Inside a sliding leg tube, something must give the height bolts their thread. The tube is 304, 88.9 mm square with a 6.35 wall, and 333 long. From its lower end, its front wall has 21 mm holes at 73 to 313 by 40.

Two M20 x 35 bolts are used at a time, in any holes 80 apart. They first pass an outer wall of 4.76, then the tube's own wall, and each is tightened to 200 Nm, about 50 kN. No one can reach inside with a spanner.

Keep clear of a 25.4 mm thick plate in the lower end, and of an M24 stem on the axis that rises to 88 mm. Near the top, a screw head comes to within 21.7 mm of the front wall's inner face when the leg is clamped, and up to 3.2 mm nearer while it is loose. 1200 a year, damp surroundings.

Seven separate nuts would each need welding and lining up. One bar with seven M20 threads needs a weld only at each end, and two bolts hold it in line meanwhile.

Stock 304 flat of 38.1 x 19.05 does the job and matches the tube for welding. Past both walls a bolt has 23.9 mm left, so it goes through the full 19.05 of thread and stands out 4.8. Its tip still misses the stem by 2.2 mm. Counting four fifths of the thread's cylinder, 50 kN/(π × 20 × 19.05 × 0.8) is about 52 MPa in shear.

The bar runs from 53 to 333 mm, 20 beyond the first and last thread, and ends well above the lower plate. To the screw head it keeps 2.6 mm when clamped; while the leg is loose it can touch. Sawing, drilling and tapping are all it takes.

The part in CadQuery (millimetres):

```python
"""Nut strip. Lies behind the inner tube's front wall, with a thread behind each hole; z counts from the tube's lower end."""

import cadquery as cq

STEP, HOLES, FIRST_HOLE = 40, 7, 73  # height holes, from the inner tube's lower end
STEP_ZS = [FIRST_HOLE + i * STEP for i in range(HOLES)]
END_LAND = 20  # from the last hole to the end of inner tube and nut strip
INNER_L = STEP_ZS[-1] + END_LAND
STRIP_W, STRIP_T = 38.1, 19.05  # nut strip, stock flat 1 1/2 x 3/4 in
STRIP_Z = FIRST_HOLE - END_LAND
M20 = 20

strip = (
    cq.Workplane("XZ")
    .center(0, (STRIP_Z + INNER_L) / 2)
    .rect(STRIP_W, INNER_L - STRIP_Z)
    .extrude(-STRIP_T)
)
holes = (
    cq.Workplane("XZ")
    .pushPoints([(0, z) for z in STEP_ZS])
    .circle(M20 / 2)
    .extrude(-STRIP_T)
)

result = strip.cut(holes)
```
